Datum: the lift's axis; x sideways, y forward, mm.
- The top of a robot's lift, on which a hospital cart rests.
- Below: a table 178 square with M8 threads at (±30, ±72) and (±72, ±30). Four 12 mm sensors in it, at ±(60, −9) and ±(66, 12), stand 13 above its top and look up at the cart.
- Above: three cart bars, 60 wide, at y −190, 0 and 266, which rest on rubber pads. Locating cones, each held by an M6 screw from below, stand at x ±100, y 0.
- Load: 300 kg, centred up to 180 ahead of the axis. The cart has only 15 of ground clearance to spare for sag; its front castors hang at y 417.
- Lowered, it sinks into a well 292 wide and 644 long, which widens to 384 between y ±100. Fingers need 25 all round.
- The cart's rear frame tube begins at y −258.
- Fitters lift it off to reach the battery and the circuit boards.
- Wiped daily; 200 a year.

Sag decides the thickness. With the load 180 mm ahead, the front bar carries 2,943 × 180 / 266 = 2.0 kN, and it lies 177 mm beyond the table's edge. A 12 mm plate of 6061-T6 droops about 1.5 mm there and sees 45 MPa. The cart tips with it, so its front castors sink 1.5 × 417 / 266 = 2.4 mm. At 8 mm the plate would droop 5 mm and the castors sink 8 mm, over half of their clearance.

A flat plate needs only laser cutting, drilling and countersinking. Ribs would save mass but fill the finger room below.

The outline follows the well 26 mm inside its rim: 240 mm wide, with wings to 332 mm that carry the middle pads. It runs from y −226, 32 mm short of the cart's frame tube, to y 296.

Eight countersunk M8 screws hold it from above. The sensors stay in the table and look through 12.5 mm holes, so the deck comes off with no lead to unplug. Black anodising stands the wiping.

The part in FreeCAD (millimetres):

```python
"""Deck. The presence switches and cart sensors stand in the table and look through it, so it lifts off with no lead."""

import math
import FreeCAD as App
import Part
from FreeCAD import Vector

WELL = (292, 644, 36)
WELL_WING = (192, 100)
DECK_T = 12
FINGER, DECK_REAR_Y = 26, -226  # the deck sinks into the well with a finger's room round it and under it, and ends 32 short of the cart's frame
DECK_BOLTS = (30, 72)
PRESENCE_X = 60
PRESENCE_Y = 9
PRESENCE_HOLE = 12.5
CART_SENSOR_X, CART_SENSOR_Y = 66, 12  # from the lowered deck both see the cart's bar at y 0, beside its holes for the cones, with the robot 10 mm and 1 degree off
PRESENCE_SWITCHES = [(s * PRESENCE_X, -s * PRESENCE_Y) for s in (1, -1)]
CART_SENSORS = [(s * CART_SENSOR_X, s * CART_SENSOR_Y) for s in (1, -1)]
CONE_X = 100
CLEAR = {3: 3.4, 4: 4.5, 5: 5.5, 6: 6.6, 8: 9, 12: 13.5}


def tan(degrees):
    return math.tan(math.radians(degrees))


def both(x, y):
    return [(x, y), (-x, y)]


def four(x, y):
    return [(x, y), (-x, y), (-x, -y), (x, -y)]


def on(z, points, way=1):
    """Places on a level face that looks up, or down."""
    return [(Vector(x, y, z), Vector(0, 0, way)) for x, y in points]


def bore(shape, places, d, depth):
    return shape.cut([Part.makeCylinder(d / 2, depth, point, way * -1) for point, way in places])


def sink(shape, places, d, mouth, depth):
    """Holes with a 90 degree mouth: a countersink or a lead-in."""
    shape = bore(shape, places, d, depth)
    return shape.cut([Part.makeCone(mouth / 2, d / 2, (mouth - d) / 2, point, way * -1) for point, way in places])


def countersink(shape, places, d, depth):
    return sink(shape, places, CLEAR[d], 2.24 * d, depth)


def outline(corners):
    """A face through corners (u, v, radius)."""
    points = [Vector(u, v, 0) for u, v, r in corners]
    arcs = []
    for i, (u, v, r) in enumerate(corners):
        corner = points[i]
        back = (points[i - 1] - corner).normalize()
        ahead = (points[(i + 1) % len(points)] - corner).normalize()
        half = back.getAngle(ahead) / 2
        reach = r / math.tan(half)
        middle = corner + (back + ahead).normalize() * (r / math.sin(half) - r)
        arcs.append((corner + back * reach, middle, corner + ahead * reach))
    edges = []
    for i, arc in enumerate(arcs):
        edges.append(Part.Arc(*arc).toShape())
        edges.append(Part.LineSegment(arc[2], arcs[(i + 1) % len(arcs)][0]).toShape())
    return Part.Face(Part.Wire(edges))


def mirrored(corners):
    """The whole of an outline that is symmetric about u = 0, from its right half."""
    return corners + [(-u, *rest) for u, *rest in corners[::-1]]


def well_corners(inset):
    """A quarter of the well's rim, or of a line that runs inset inside it."""
    x, y, back = WELL[0] / 2, WELL_WING[1] - inset * tan(22.5), WELL_WING[0] - WELL[0] / 2
    return [(x + back - inset, y, max(40 - inset, 2)), (x - inset, y + back, 20 + inset), (x - inset, WELL[1] / 2 - inset, max(WELL[2] - inset, 2))]


DECK_SCREWS = four(*DECK_BOLTS) + four(*DECK_BOLTS[::-1])
TABLE_SENSORS = PRESENCE_SWITCHES + CART_SENSORS

wing, waist, front = well_corners(FINGER)
plan = [(front[0], DECK_REAR_Y, front[2]), *[(x, -y, r) for x, y, r in (waist, wing)], wing, waist, front]
deck = outline(mirrored(plan)).extrude(Vector(0, 0, DECK_T))
deck = countersink(deck, on(DECK_T, DECK_SCREWS), 8, DECK_T)
deck = countersink(deck, on(0, both(CONE_X, 0), -1), 6, DECK_T)
deck = bore(deck, on(DECK_T, TABLE_SENSORS), PRESENCE_HOLE, DECK_T)

result = deck
Part.show(result)
```
